A spring-loaded slip clutch protects each arm joint of a toy robot, and this part carries its stack: a pinion 8.9 mm long, a clutch wheel of 3.5 mm, a spring of 6 mm and a washer of 0.5 mm, all with bores for a 3 mm shaft and pressed together with up to 26 N. From the mouth of the first plastic bearing, the pinion starts at 0.9 mm, the second bearing's mouth is at 20.7 mm, and both bearing holes are 3.12 mm wide and 2.7 mm deep. At worst the pinion's teeth push sideways with 89 N, centred at 4.75 mm; it turns slowly, must be assembled by hand without a press, and is needed 60,000 times a year.

The bearings' centres are about 23 mm apart. With 89 N near one end, the bending moment peaks at about 400 N mm. In a 3 mm shaft that gives 32 × 400/(π × 27) = 150 MPa, fine for cold-drawn C10C; a 2 mm shaft would see about 500 MPa and bend.

Clips hold the stack, since they go on by hand. Each needs a groove 2.3 mm in diameter and 0.65 mm wide for a 0.6 mm clip. The clips' inner faces stand 18.9 mm apart, exactly the length of the stack with its spring at 6 mm. The bending stress at the groove near the pinion is about 100 MPa, because it lies close to the bearing.

The shaft is 25.7 mm long, which leaves 0.4 mm of float between the bearings' floors, so the clips never rub on the housing. Both ends are alike, with 0.3 mm chamfers, so it fits either way round. It is cut from wire and pointed in one blow; the grooves are then turned.

The model, in FreeCAD:

```python
"""Clutch shaft."""

import FreeCAD as App
import Part
from FreeCAD import Vector

PINION_FROM = 0.9
CLUTCH_TO = 13.3
SPRING_L = 6.0
CLIP_T, CLIP_GROOVE, CLIP_PLAY, WASHER_T = 0.6, 2.3, 0.05, 0.5  # DIN 6799 clip, ISO 7089 washer
SHAFT_D = 3.0
SHAFT_CHAMFER = 0.3
JOURNAL = 2.5
TRAIN_TO = CLUTCH_TO + SPRING_L + WASHER_T + CLIP_T + 0.3


def ring(r0, r1, z0, z1):
    """A ring about the z axis, from radius r0 to r1 and from z0 to z1."""
    base = Vector(0, 0, z0)
    return Part.makeCylinder(r1, z1 - z0, base).cut(Part.makeCylinder(r0, z1 - z0, base))


CLIPS_AT = (PINION_FROM - CLIP_T, CLUTCH_TO + SPRING_L + WASHER_T)

shaft = Part.makeCylinder(SHAFT_D / 2, TRAIN_TO + 2 * JOURNAL, Vector(0, 0, -JOURNAL))
shaft = shaft.makeChamfer(SHAFT_CHAMFER, [e for e in shaft.Edges if isinstance(e.Curve, Part.Circle)])
shaft = shaft.cut([ring(CLIP_GROOVE / 2, SHAFT_D, z - CLIP_PLAY / 2, z + CLIP_T + CLIP_PLAY / 2) for z in CLIPS_AT])

result = shaft
Part.show(result)
```
